Design the bracket that holds a servo upside down in a robot arm's turret and braces an upright plate beside it. The datum is the turning axis at the floor's top: x rearward, y right, z up, in mm. The servo's case, 40 x 20.5, spans x -30 to 10; its ears rest at z 11.2, with M4 screws at x -34.25 and 14.25, y ±5, and ribs under their middle. The plate's face is at y -14.5; two M3 screws come through it at x -12 and 8.5, z 5.3, and a nut stands 1.2 proud at x -21.8. Two M3 screws rise through the floor at (24.5, 7.5) and (26.4, -4). Loose M3 nuts on the floor at (-24.5, ±7.5) must not turn. Fixed parts within 18.7 of the axis reach z 1.7. A wall stands at y 14.5. Behind, a second servo leans over the bracket: the front of its case slopes from x 32.5 at z 2 to x 22.9 at z 20.1, and the 7 mm heads of its front ear screws, centred at x 26.3, z 4.7 and x 21.6, z 13.5, reach y -8. Loads are 2.5 N m of servo torque and an estimated 3.9 N m of roll; 1,000 a year.

The piece needs thick walls where screws enter sideways and a thin deck elsewhere, so I mill it from 6061-T6 flat bar, 11.2 mm high in all.

The deck is 2 mm thick, with a 40.5 x 21 mm window for the case and notches for the ears' ribs. Along the upright plate a 4 mm wall takes the two M3 threads. It is thinned to 1.8 mm round the proud nut. Behind the servo a beam 8.9 mm deep stiffens the deck, and a foot 6.7 mm thick takes both floor screws. The foot's top edge stays 0.5 mm clear of the second servo.

Everything over the fixed parts starts 2.3 mm above the floor, 0.6 mm clear of them. The foot begins at x 19.3, outside their radius.

Two legs, 7 mm long and 1.8 mm thick, reach down to the floor with their inner faces at y ±10.5. I make the loose nuts square M3 ones, 5.5 mm across flats: their corners swing out to about 11, so the legs catch them by about 0.5 mm, and still by 0.4 mm with the screw's 0.1 mm of play in the floor. A full-size hexagon nut's corner would swing out to 10.7 and be caught by only 0.17 mm. That is too little: a standard one may be as small as 6.01 mm across its corners, which then reach only 10.5, so with the same play it could turn. The window's corners have a 1.6 mm radius for the cutter.

The part in CadQuery (millimetres):

```python
"""Servo shelf. Holds the base servo and braces the carrier, the upright plate beside it: two screws through the carrier into its wall, two through the floor into its foot.

z counts from the bench under the arm: the floor's top, the brief's z 0, lies at 34.3 here."""

import cadquery as cq

SHEET = 2
FRAME_SHEET = 2.5
THICK_SHEET = 3
M3 = 3
M4 = 4
SLEW_OD = 47
SLEW_W = 7
SERVO_L, SERVO_W, SERVO_END = 40, 20.5, 10  # the shaft is SERVO_END from the nearer end
SERVO_MID = SERVO_END - SERVO_L / 2
EAR_PITCH = (48.5, 10)
EAR_HOLES = [(SERVO_MID + i * EAR_PITCH[0] / 2, k * EAR_PITCH[1] / 2) for i in (1, -1) for k in (1, -1)]
SEAT, RIB_REACH = 0.25, 4.2  # play round a servo's case; length of the notch for the rib of its ears
BASE_H = 20
HUB_POST = 3
HUB_Z = BASE_H + HUB_POST
HUB_FLANGE = (38.6, 2.5)  # diameter, height
SLEW_Z = HUB_Z + HUB_FLANGE[1]
SLEW_TOP = SLEW_Z + SLEW_W
SLEW_SEAT = (SLEW_OD + 0.04, 0.7)  # diameter and depth of the outer ring's seat under the floor
FLOOR_Z = SLEW_TOP - SLEW_SEAT[1]
FLOOR_TOP = FLOOR_Z + FRAME_SHEET
RING_SCREWS = [(-24.5, 7.5), (-24.5, -7.5), (24.5, 7.5)]  # up through the floor, the first two into loose square nuts, 5.5 across flats, the third into the foot; 0.2 N m and threadlocker, 330 N each, to spare the bearing's ring under the floor
SHELF_TOP = 45.5
CARRIER_R = -14.5  # y of each plate's right (R) or left (L) face
SIDE_R = 17
FLANGE_SCREWS = [(-12, 39.6), (8.5, 39.6)]
CLAMP_ROOM = SLEW_TOP + THICK_SHEET + 1.1  # what reaches over the fixed parts, a clamp and its screws, stays above this
SHELF_L, SHELF_R, SHELF_REAR = CARRIER_R, SIDE_R - FRAME_SHEET - 0.5, 18.3
SHELF = [(-38.5, -12.5, 3), (-27, SHELF_L, 1), (13, SHELF_L, 1), (SHELF_REAR, -7.5, 6.5), (29.5, -7.5, 2), (29.5, 10, 2), (8.5, SHELF_R, 2), (-29, SHELF_R, 2), (-38.5, 11, 2)]
SHELF_BEAM = 8.5  # where the rear beam begins, under the deck
SHELF_LEGS = (-28.5, -21.5, 12.3)  # front, rear and outside of the two legs that keep the ring's nuts from turning
SHELF_RELIEF = 6  # radius where the left wall is thinned for the carrier's nut
SHELF_FOOT = (19.3, 41)  # where the foot begins, and its top
SHELF_SCREW = (26.4, -4)  # from under the floor into the foot
SHELF_CORNER, SHELF_NOTCH = 1.6, 3.4  # of the milled window


def shelf_window():
    """The servo's window with its rib notches, as deep as the shelf."""
    plane = cq.Workplane("XY", origin=(SERVO_MID, 0, FLOOR_TOP))
    height = SHELF_TOP - FLOOR_TOP
    case = plane.rect(SERVO_L + 2 * SEAT, SERVO_W + 2 * SEAT).extrude(height).edges("|Z").fillet(SHELF_CORNER)
    notch = plane.rect(SERVO_L + 2 * RIB_REACH, SHELF_NOTCH).extrude(height).edges("|Z").fillet(SHELF_CORNER)
    return case.union(notch)


(heel, toe_top), (front, rear, outside) = SHELF_FOOT, SHELF_LEGS
far, inside = 50, -SERVO_W / 2 + SHELF_CORNER
floor = cq.Workplane("XY", origin=(0, 0, FLOOR_TOP))
clamp = cq.Workplane("XY", origin=(0, 0, CLAMP_ROOM))

# the block, each corner rounded to its radius
shelf = floor.polyline([(x, y) for x, y, _ in SHELF]).close().extrude(SHELF_TOP - FLOOR_TOP)
for x, y, radius in SHELF:
    corner = cq.selectors.NearestToPointSelector((x, y, (FLOOR_TOP + SHELF_TOP) / 2))
    shelf = shelf.edges(corner).fillet(radius)

# screw holes
shelf = shelf.cut(floor.pushPoints(EAR_HOLES).circle(M4 / 2).extrude(SHELF_TOP - FLOOR_TOP))
shelf = shelf.cut(floor.pushPoints([RING_SCREWS[2], SHELF_SCREW]).circle(M3 / 2).extrude(SHELF_TOP - FLOOR_TOP))

# room for the clamp ahead of the foot, and above the foot
shelf = shelf.cut(
    cq.Workplane("XZ", origin=(-far, 0, FLOOR_TOP))
    .rect(far + heel, CLAMP_ROOM - FLOOR_TOP, centered=False)
    .extrude(far, both=True)
)
shelf = shelf.cut(
    cq.Workplane("XZ", origin=(SHELF_REAR, 0, toe_top))
    .rect(far - SHELF_REAR, SHELF_TOP - toe_top, centered=False)
    .extrude(far, both=True)
)

# the hollow under the deck, and the relief in the wall
shelf = shelf.cut(
    clamp.polyline([(-far, -far), (front, -far), (front, inside), (SHELF_BEAM, inside), (SHELF_BEAM, far), (-far, far)])
    .close()
    .extrude(SHELF_TOP - SHEET - CLAMP_ROOM)
)
shelf = shelf.cut(
    clamp.center(front, -outside - SHELF_RELIEF)
    .slot2D(2 * (rear - front) + 2 * SHELF_RELIEF, 2 * SHELF_RELIEF)
    .extrude(SHELF_TOP - SHEET - CLAMP_ROOM)
)

# the legs, parted by the window
shelf = shelf.union(
    floor.center((front + rear) / 2, 0)
    .rect(rear - front, 2 * outside)
    .extrude(SHELF_TOP - SHEET - FLOOR_TOP)
)
shelf = shelf.cut(shelf_window())

# the carrier's screws
shelf = shelf.cut(
    cq.Workplane("XZ", origin=(0, SHELF_L, 0))
    .pushPoints(FLANGE_SCREWS)
    .circle(M3 / 2)
    .extrude(SHELF_L)
)

result = shelf
```
